- Upright wall across a wheeled robot, between its electronics and a wet wheel well. 240 a year.
- Datum: vehicle's middle plane, floor, and the wall's outer face.
- Two 4 mm lengthwise plates cross it at ±22 mm; they are slotted from their tops down to height 311.
- A battery trough hangs below it at height 230: M5 at ±105 and ±205, 13 mm behind the face.
- The deck lies on it at 346, with payload rails on M5 at ±117, 13 mm behind the face. Each presses down with up to 736 N.
- 40 mm fans and filters: centres ±135, height 308, M3 on a 32 mm square. Their guards: M3 at ±110 and ±160, height 276.5.
- Shells: M5 at ±230, heights 250, 299.7, 326. Tray: M4 at ±95 and ±150, height 267.
- Cables: 25 mm hole at 0, height 310; 20 mm at ±62, height 318.
- Door frames stand at ±239.7.

The wall has screws in its face, its top and its bottom, so I bend it as a channel: a 116 mm web with two flanges pointing inward. S235 welds well to the lengthwise plates. At 3 mm it also holds six turns of M3 thread, so fans, filters and guards need no nuts.

The flanges are 21 mm deep. An M5 clinch nut with an 8.7 mm body, centred 13 mm behind the face, then clears both the bend and the edge.

Slots 4.2 mm wide run up from the bottom to height 311 and meet the plates' own slots, so the frame locates itself before welding.

The rail load acts 93 mm outside the plate: 736 × 93 / (3 × 116² / 6) is about 10 MPa, counting the web alone. The top flange works harder, because the rail's screw sits 10 mm inside the web. Over a strip 45 mm wide, the rail's 25 mm and 10 mm to each side, 736 × 10 / (45 × 3² / 6) is about 109 MPa, under half of S235's 235 MPa. Stiffness and threads ask for the 3 mm, but strength forbids going down to 2 mm: the flange would yield. The wall is 476 mm wide, which leaves 1.7 mm to each door frame.

The model, in CadQuery:

```python
"""Bulkhead. Its outer face lies on y = 0."""

import cadquery as cq

BAND_Z = 230
DECK_Z = 346
SEAM_Y = 151
RAIL_X = 117
PLATE_T, BULKHEAD_T, SLOT_PLAY = 4, 3, 0.2
SPINE_X = 22
LAP_Z = 311
BULKHEAD_X, BULKHEAD_FLANGE, FLANGE_SCREW_Y = 238, 21, 138
PLATE_FOOT = 228
DUCT_Z, DUCT_D, LOOM_X, LOOM_Z, LOOM_D = 310, 25, 62, 318, 20
FAN_X = 135
FAN_Z = 308
FAN_SIZE = 40
FAN_PITCH = 32
GUARD_SCREW_Z = 276.5
GUARD_PITCH = 50
SHELL_SCREW_X, SHELL_SCREW_Z, KEEPER_Z = 230, (250, 326), 299.7
BAY_SCREW_X = (-205, -105, 105, 205)
TRAY_SCREW_X = (-150, -95, 95, 150)
TRAY_SCREW_Z = 267
CLEAR = {3: 3.4, 4: 4.5, 5: 5.5, 6: 6.6}  # ISO 273 clearance holes
CLINCH_HOLE = {4: 5.4, 5: 6.4}


def square(x, y, pitch):
    return [(x + a * pitch / 2, y + b * pitch / 2) for a, b in ((1, 1), (-1, -1), (1, -1), (-1, 1))]


SHELL_HOLES = [(x, z) for x in (-SHELL_SCREW_X, SHELL_SCREW_X) for z in SHELL_SCREW_Z]
KEEPERS = [(x, KEEPER_Z) for x in (-SHELL_SCREW_X, SHELL_SCREW_X)]
FAN_HOLES = [p for x in (-FAN_X, FAN_X) for p in square(x, FAN_Z, FAN_PITCH)[:2]]
FILTER_HOLES = [p for x in (-FAN_X, FAN_X) for p in square(x, FAN_Z, FAN_PITCH)[2:]]
GUARD_SCREWS = [(x + e * GUARD_PITCH / 2, GUARD_SCREW_Z) for x in (-FAN_X, FAN_X) for e in (-1, 1)]


def bar(y, z, depth, height, radius):
    """A bar across the full width from the corner (y, z), its two edges at the high y rounded."""
    return (
        cq.Workplane("XY", origin=(0, y, z))
        .box(2 * BULKHEAD_X, depth, height, centered=(True, False, False))
        .edges("|X and >Y")
        .fillet(radius)
    )


plate = bar(-BULKHEAD_FLANGE, BAND_Z, BULKHEAD_FLANGE, DECK_Z - BAND_Z, 2 * BULKHEAD_T).cut(
    bar(-BULKHEAD_FLANGE, BAND_Z + BULKHEAD_T, BULKHEAD_FLANGE - BULKHEAD_T, DECK_Z - BAND_Z - 2 * BULKHEAD_T, BULKHEAD_T)
)

slot_height = LAP_Z - PLATE_FOOT + 1
plate = (
    plate.copyWorkplane(cq.Workplane("XZ"))
    .pushPoints([(x, LAP_Z - slot_height / 2) for x in (-SPINE_X, SPINE_X)])
    .rect(PLATE_T + SLOT_PLAY, slot_height)
    .cutThruAll()
)

for points, d in [
    ([(0, DUCT_Z)], DUCT_D),
    ([(-LOOM_X, LOOM_Z), (LOOM_X, LOOM_Z)], LOOM_D),
    ([(-FAN_X, FAN_Z), (FAN_X, FAN_Z)], FAN_SIZE - 4),
    (FAN_HOLES + FILTER_HOLES + GUARD_SCREWS, 3),
    (SHELL_HOLES + KEEPERS, CLEAR[5]),
    ([(x, TRAY_SCREW_Z) for x in TRAY_SCREW_X], CLINCH_HOLE[4]),
]:
    plate = plate.copyWorkplane(cq.Workplane("XZ")).pushPoints(points).circle(d / 2).cutThruAll()

for xs, z in [(BAY_SCREW_X, BAND_Z), ((-RAIL_X, RAIL_X), DECK_Z - BULKHEAD_T)]:
    plate = plate.cut(
        cq.Workplane("XY", origin=(0, 0, z))
        .pushPoints([(x, FLANGE_SCREW_Y - SEAM_Y) for x in xs])
        .circle(CLINCH_HOLE[5] / 2)
        .extrude(BULKHEAD_T)
    )

result = plate
```
